The UV head of a mask aligner needs a floor. It closes the hood from below, lets the beam out and carries the collimator.

All positions are from the beam's axis. The head's two side frames are 8 thick, centred on x ±82.5; their feet are tapped M4 at y -70 and +65. The hood's sheet ends on this part's upper face, with its outer surfaces at x ±94, y -92 and y +89. From below comes the collimator's rim, 154 square, with a clear beam of 112. Its four M4 screws stand at x and y ±64 and reach 5 mm beyond the rim. Rim and lens weigh 1.0 kg and must hang square to the beam.

Stray light at 365 nm should be absorbed, not reflected. We build 40 heads a year.

A flat plate covers all of this. I make it 188 x 181, flush with the hood's outer surfaces, with a 112 hole that leaves the beam as wide as the rim does.

The thickness comes from the threads. The rim's M4 screws reach 5 mm in, so a 5 mm plate tapped right through gives them seven turns. For a load of 10 N that is ample, and the plate is stiff enough at this span.

It hangs from the side frames by four screws countersunk from below. Their heads reach in to x 78, and the rim ends at 77, so the rim can come off while the plate stays.

It is milled from 6061 plate rather than cut from sheet, because the rim takes its squareness from the lower face. Black anodising absorbs stray light and does not age under UV as paint would.

The model, in OpenSCAD:

```openscad
// Outlet plate.

$fn = 96;
eps = 0.01;

CLEARANCE = [[3, 3.4], [4, 4.5], [5, 5.5], [6, 6.6], [8, 9]];

function both(size, middle = 0) = [middle - size, middle + size];

SWING_R = 220;
HEAD_W = 188;
HOOD_FRONT = -312;
HOOD_KNEE = -131;
CHEEK_X = both(82.5);
CHEEK_TOE_Y = [-290, -155];
OUTLET_T = 5;
BEAM_D = 112;
RIM_SCREWS = both(64);

// A pad between the given limits, its upright corners rounded.
module block(x, y, z, radius) {
    translate([x[0], y[0], z[0]])
        linear_extrude(z[1] - z[0])
            offset(r = radius)
                translate([radius, radius])
                    square([x[1] - x[0] - 2 * radius, y[1] - y[0] - 2 * radius]);
}

// A through hole, from z = 0 up.
module drill(d, depth) {
    translate([0, 0, -eps])
        cylinder(d = d, h = depth + 2 * eps);
}

// For ISO 10642 heads, the head at z = 0.
module countersink(size, depth) {
    drill(lookup(size, CLEARANCE), depth);
    translate([0, 0, -eps])
        cylinder(r1 = 1.12 * size + eps, r2 = size / 2, h = 0.62 * size + eps);
}

difference() {
    block(both(HEAD_W / 2), [HOOD_FRONT + SWING_R, HOOD_KNEE + SWING_R], [0, OUTLET_T], 2);

    drill(BEAM_D, OUTLET_T, $fn = 240);

    for (x = CHEEK_X, y = CHEEK_TOE_Y)
        translate([x, y + SWING_R, 0])
            countersink(4, OUTLET_T);

    for (x = RIM_SCREWS, y = RIM_SCREWS)
        translate([x, y, 0])
            drill(4, OUTLET_T);
}
```
